Four of these stand inside a guided vehicle and carry an optional roller top, with its load, down to the floor plate. Heights count from the top of that plate.

- Below: a 3 mm steel floor with a 9 mm hole on the post's axis, reachable from underneath.
- A 6 mm steel beam must rest on the post from 108 to 114 mm; its hole is 20.6 mm.
- The 3 mm deck lies on the beam, with a 21 mm hole. The post must end flush with the deck's top, at 117 mm.
- The roller top needs an M10 thread there, and bolts on and off many times.
- Two of the four stand in a notch 28 mm wide.
- Load: 1 kN downward on each, twice an even share of 200 kg.
- The vehicle has a tight mass limit.
- Dry indoor use; 800 a year.

Everything here lies round one axis, so the post is turned from bar. It is 24 mm in diameter up to 108 mm, where a shoulder carries the beam, and 20 mm from there to 117 mm, passing through beam and deck. In the 28 mm notch it keeps 2 mm on each side.

The load is small: 1 kN on the 20 mm end, less the 12 mm hole for its thread insert, is about 5 MPa. Aluminium 6061-T6 is therefore enough. A post weighs about 0.13 kg, where steel would be 0.38.

A bare aluminium thread, however long, wears when a top is changed often. The M10 is therefore a stainless wire thread insert, M10 x 1.5 and 15 mm long. Its own tapped hole is about 12 mm across and 18 mm deep, which leaves 4 mm of wall in the 20 mm end. The insert is wound in to 1 mm below the end, and its tang is broken off and taken out. The foot has a plain M8 thread, also 18 mm deep, for a screw from under the floor. Both cores are drilled three pitches deeper for the tap. Half-millimetre chamfers ease the end into the beam and deck.

The model, in CadQuery:

```python
"""Post."""

import cadquery as cq

PLATE = 3
BAR = 6
PITCH = {3: 0.5, 4: 0.7, 5: 0.8, 6: 1, 8: 1.25, 10: 1.5, 12: 1.75}
LEAD = 0.5  # lead-in chamfer
SKIRT_Z, DECK_Z = 25, 205
UNDER_DECK = DECK_Z - PLATE
POST_TOP_D = 20
TUBE = (40, 20)
UNDER_FLOOR = SKIRT_Z + sum(TUBE)
FLOOR_Z = UNDER_FLOOR + PLATE
BEAM_Z = UNDER_DECK - BAR
POST_D, POST_TAP = 24, 18
INSERT_D, INSERT_CORE = 11.95, 10.4  # tapped hole for an M10 x 1.5 wire thread insert, and its tap drill


def blind_thread(body, d, depth, face):
    """A tapped hole on the axis from a face, with its core drilled three pitches deeper."""
    body = body.faces(face).workplane().hole(d, depth)
    return body.faces(face).workplane().hole(core(d), depth + 3 * PITCH[d])


def core(d):
    """The tap drill of a coarse thread."""
    return {8: 6.8, 12: 10.2}.get(d, round(d - PITCH[d], 1))


height, shoulder = DECK_Z - FLOOR_Z, BEAM_Z - FLOOR_Z
post = (
    cq.Workplane("XY")
    .circle(POST_D / 2)
    .extrude(shoulder)
    .faces(">Z")
    .workplane()
    .circle(POST_TOP_D / 2)
    .extrude(height - shoulder)
    .faces("<Z or >Z")
    .edges()
    .chamfer(LEAD)
)
for d, depth in ((INSERT_D, POST_TAP), (INSERT_CORE, POST_TAP + 3 * PITCH[10])):
    post = post.faces(">Z").workplane().hole(d, depth)  # its insert, 15 long, takes the roller option
post = blind_thread(post, 8, POST_TAP, "<Z")

result = post
```
